The dust bin of a robot vacuum has a lid that the owner lifts off by hand, and the gap round it must be airtight at 2 kPa of suction. At its rim the bin is 142 × 59 mm inside with 4 mm corners, and its walls lean in by 0.6° below. The lid's skirt reaches 4.4 mm down from the rim and measures 139.2 × 56.2 mm outside, which leaves 1.4 mm all round. Whatever fills this gap must stay on the lid and also hold the lid in place by friction. It meets fine dust and is rinsed now and then. 50,000 a year.

The gap varies with the draft of the walls and with moulding tolerances, so the seal has to be soft. A ring of soft closed-cell EPDM foam, glued round the skirt, closes it with a light push. Open cells would let air through and soak up water when the lid is rinsed.

The ring is about 1.9 mm wide. Near the rim the gap is 1.38 mm, so the bin's wall squeezes the foam by 28 %. That covers a few tenths of tolerance and gives enough friction to hold the lid, which has no latch.

Its inside matches the skirt's 139.2 × 56.2 mm, so it goes on without stretching. It is 3 mm high and fits within the skirt's 4.4 mm.

The ring is cut in one piece from 3 mm sheet by water jet. It has no joint through which dust could leak, and it needs no die. A steel-rule die would squash a ring that is narrower than the sheet is thick, and leave its sides hollow and its width uneven.

The part in FreeCAD (millimetres):

```python
"""Lid seal, drawn before it is squeezed. z = 0 is its lower face, which sits 3.6 mm below the bin's rim."""

from math import radians, tan

import FreeCAD as App
import Part
from FreeCAD import Vector

WALL = 2.0
DRAFT = 0.6
GASKET_T = 3.0
BIN_Y = 62.0
BIN_Z = 70.5
DUST_X = 71.0
DUST_Y = 123.0
SEAL_GAP = 1.4


lean = lambda height: height * tan(radians(DRAFT))


def dust_room(more=0):
    x0, y0 = -DUST_X - more, BIN_Y + WALL - more
    box = Part.makeBox(2 * (DUST_X + more), DUST_Y + more - y0, GASKET_T, Vector(x0, y0, 0))
    upright = [e for e in box.Edges if e.BoundBox.ZLength > GASKET_T / 2]
    return box.makeFillet(4 + more, upright)


z = BIN_Z - 2

seal = dust_room((SEAL_GAP - lean(BIN_Z - z)) / 0.72 - SEAL_GAP).cut(dust_room(-SEAL_GAP))

result = seal
Part.show(result)
```
